In the nose of an electric drone, a 10 mm firewall carries the motor. It stands square across the front of two upright 4 mm side plates. This part ties the firewall to one plate, on the plate's outer side.

- Datum: the line where the plate's outer face meets the firewall's rear face, at thrust-line height.
- Holes in the side plate: two for M6, 18 mm behind the datum, 22 mm above and below.
- Holes in the firewall: two M6 threads, 18 mm outboard of the datum, 38 mm above and below.
- Load on each part: 55 N m that tips the motor up or down, and 0.3 kN of forward thrust. A tenon on the plate takes the vertical shear.
- The firewall must come off with the motor on it.
- Eight a year, for use in salt air.

Two faces at a right angle, with two screws in each, ask for a length of angle. Extruded 30 × 30 × 5 in 6061-T6 already has the corner, so only sawing, drilling and, against the salt air, anodising remain.

The tipping moment decides the wall. Over screws 76 mm apart, 55 N m pulls 0.72 kN, and thrust adds 0.15 kN. That 0.87 kN acts 13 mm from the other leg's inner face. A strip 25 mm wide and 5 mm thick then sees 11.3 N m / 104 mm³ = 109 MPa, under half of the alloy's yield.

The length is 100 mm, which leaves 12 mm from the outer holes' centres to the ends. All holes are 6.6 mm, so the screws pass freely and the firewall can settle on the tenons before they are tightened. The holes in the two legs are staggered in height, which keeps the screw heads and the tools apart.

The model, in FreeCAD:

```python
"""Firewall cleat."""

import FreeCAD as App
import Part
from FreeCAD import Vector

CLEAT, CLEAT_GAUGE, CLEAT_BOLTS, CLEAT_SCREWS = (30, 5, 100), 18, (-22, 22), (-38, 38)  # angle between side plate and firewall; M6 in each leg


def corners(points):
    points = [Vector(x, y, 0) for x, y in points]
    return Part.Face(Part.makePolygon(points + points[:1]))


def clear(thread, wide=False):
    """The clearance hole for a screw; wide where bonded pieces lie between one hole and the next."""
    return {8: 9, 12: 13}[thread] if wide else {3: 3.4, 4: 4.5, 5: 5.5, 6: 6.6, 8: 8.2, 12: 12.2}[thread]


size = CLEAT
hole = clear(6)
along_x = CLEAT_SCREWS
along_y = CLEAT_BOLTS

leg, wall, long = size
bar = corners([(0, 0), (leg, 0), (leg, wall), (wall, wall), (wall, leg), (0, leg)]).extrude(Vector(0, 0, long))
bar.translate(Vector(0, 0, -long / 2))

holes = [Part.makeCylinder(hole / 2, 3 * wall, Vector(CLEAT_GAUGE, -1.5 * wall, z), Vector(0, 1, 0)) for z in along_x]
holes += [Part.makeCylinder(hole / 2, 3 * wall, Vector(-1.5 * wall, CLEAT_GAUGE, z), Vector(1, 0, 0)) for z in along_y]

result = bar.cut(holes)
Part.show(result)
```
